A robot's wrist hangs in a fork round the tip of its arm, and this part is the pivot between them. From the middle, two tapered bearings with 40 mm bores sit at 60 to 79 mm on either side; beyond them, sleeves bored about 40.03 mm lie in the fork's ears, which are 90 to 127 mm out. A disc covers each ear's outer face and must be drawn against it by a countersunk M8 screw on the pivot's axis. A shim pack of about 1 mm fits at one end. If the arm hits its end buffer, one bearing may pass on an estimated 60 kN. The pivot must come out endwise for service. 1,000 a year.

Bearings and sleeves share one diameter, so the shaft is a plain ground bar of 39.98 mm without a shoulder. It slides through the whole fork and comes out on either side.

The overrun sets the material. From the bearing's middle at 69.5 mm to the ear's middle at 108.5 the lever is 39 mm, so 60 kN bends the shaft with 2,340 N m. Its section modulus is 6,270 mm³, which gives 373 MPa. Tempered 42CrMo4 carries that; plain C45 would be at its limit.

The length is 253 mm. With the shim pack it comes to the fork's 254, and the pack is picked to leave the shaft 0.1 mm short. The discs then clamp the ears first, before they go home on the shaft. Each end has an M8 thread 20 mm deep for the disc's screw, and a 1 mm chamfer that leads the shaft into the bearings.

The part in build123d (millimetres):

```python
"""Wrist shaft."""

import math
from collections import namedtuple
from build123d import *

LEAD_IN = 1
G18, G14 = 9.73, 13.16  # pipe threads G1/8 and G1/4
PITCH = {G18: 0.907, G14: 1.337, 3: 0.5, 4: 0.7, 5: 0.8, 6: 1, 8: 1.25, 10: 1.5, 12: 1.75, 16: 2, 20: 2.5, 24: 3}
Bearing = namedtuple("Bearing", "bore d w")
B32008 = Bearing(40, 68, 19)
SHIM_T = 1
WRIST_EAR_SEAT = 127
FLIP, SIDEWAYS = Rot(180, 0, 0), Rot(90, 0, 0)


def both_sides(frame, z):
    """Two places on a pivot, each looking outward."""
    return [frame * Pos(0, 0, z), frame * FLIP * Pos(0, 0, z)]


def outline(corners):
    """A face inside corners (x, y) or (x, y, radius)."""
    points, arcs = [Vector(c[0], c[1]) for c in corners], []
    for k, (corner, p) in enumerate(zip(corners, points)):
        back, ahead = (points[k - 1] - p).normalized(), (points[(k + 1) % len(points)] - p).normalized()
        if len(corner) > 2 and corner[2]:
            half = math.radians(back.get_angle(ahead)) / 2
            leg, rise = corner[2] / math.tan(half), corner[2] / math.sin(half) - corner[2]
            arcs.append((p + back * leg, p + (back + ahead).normalized() * rise, p + ahead * leg))
        else:
            arcs.append((p,))
    return joined(arcs)


def joined(arcs):
    edges = []
    for arc, after in zip(arcs, arcs[1:] + arcs[:1]):
        edges += [Edge.make_three_point_arc(*arc)] if len(arc) == 3 else []
        edges.append(Edge.make_line(arc[-1], after[0]))
    return Face(Wire(edges))


def turned(profile, at=Pos()):
    """A solid of revolution about z from corners (radius, z) or (radius, z, fillet)."""
    return at * Solid.revolve(SIDEWAYS * outline(profile), 360, Axis.Z)


Holes = namedtuple("Holes", "kind d depth places through head", defaults=(False, None))


def tapped(d, depth, places, through=False):
    return Holes("tap", d, depth, places, through)


def pilot_depth(holes):
    return holes.depth + (3 * PITCH[holes.d] if holes.kind == "tap" else 2 * (holes.kind == "ream"))


def cutters(table):
    """What the features of a table take away."""
    out = []
    for h in table.values():
        r = h.d / 2
        side = [(r + LEAD_IN, 0), (r, -LEAD_IN)] if h.kind == "bore" else [(r, 0)]
        if h.head:
            side = [(h.head[0] / 2, 0), (h.head[0] / 2, -h.head[1]), (r, -h.head[1])]
        floor = [(r, -h.depth), (0, -h.depth)]
        if h.kind in ("tap", "ream", "drill") and not h.through:
            core, deep = r - {"tap": PITCH.get(h.d, 0) / 2, "ream": 0.1, "drill": 0}[h.kind], pilot_depth(h)
            floor = [(r, -h.depth), *[(core, -h.depth), (core, -deep)] * (core < r), (0, -deep - core * math.tan(math.radians(20)))]
        tool = turned([(0, 0), *side, *floor])
        out += [p * tool for p in h.places]
    return out


Round = namedtuple("Round", "start outside inside grooves threads holes edge root", defaults=((), (), (), {}, LEAD_IN, 0))


def stepped(start, steps, edge, side=1, root=0):
    """Corners (radius, z) of a stepped outside (side 1) or inside (side -1), with a chamfer on each edge that stands out, and root left in each corner."""
    points, far = [], -side * 1000
    for (before, z0), (d, z1), (after, _) in zip([(far, start), *steps], steps, [*steps[1:], (far, 0)]):
        first, last = (edge * (side * (d - other) > 2 * edge) - root * (side * (d - other) < 0) for other in (before, after))
        points += [(d / 2 - side * first, z0), (d / 2, z0 + abs(first)), (d / 2, z1 - abs(last)), (d / 2 - side * last, z1)]
    return list(dict.fromkeys(points))


def turned_piece(piece, *features):
    inside = stepped(piece.start, piece.inside, piece.edge, -1, piece.root) if piece.inside else [(0, piece.start), (0, piece.outside[-1][1])]
    with BuildPart() as part:
        with BuildSketch(Plane.XZ):
            Polygon(*stepped(piece.start, piece.outside, piece.edge), *inside[::-1], align=None)
            for d, z0, z1 in piece.grooves:
                inner = bool(piece.inside) and d < piece.inside[-1][0] + 8
                with Locations((0 if inner else d / 2, z0)):
                    Rectangle(d / 2, z1 - z0, align=Align.MIN, mode=Mode.SUBTRACT)
        revolve(axis=Axis.Z)
        for cut in (*features, *[cutters(piece.holes)] * bool(piece.holes)):
            add(cut, mode=Mode.SUBTRACT)
    return part.part


def pivot_shaft(seat):
    """With the shim pack on its end it is 0.1 short of the fork as measured: the retainers clamp the ears, and then go home on the shaft."""
    half = seat - SHIM_T / 2
    return Round(-half, [(B32008.bore - 0.02, half)], holes={"end threads": tapped(8, 20, both_sides(Pos(), half))})


WRIST_SHAFT = pivot_shaft(WRIST_EAR_SEAT)

result = turned_piece(WRIST_SHAFT)
```
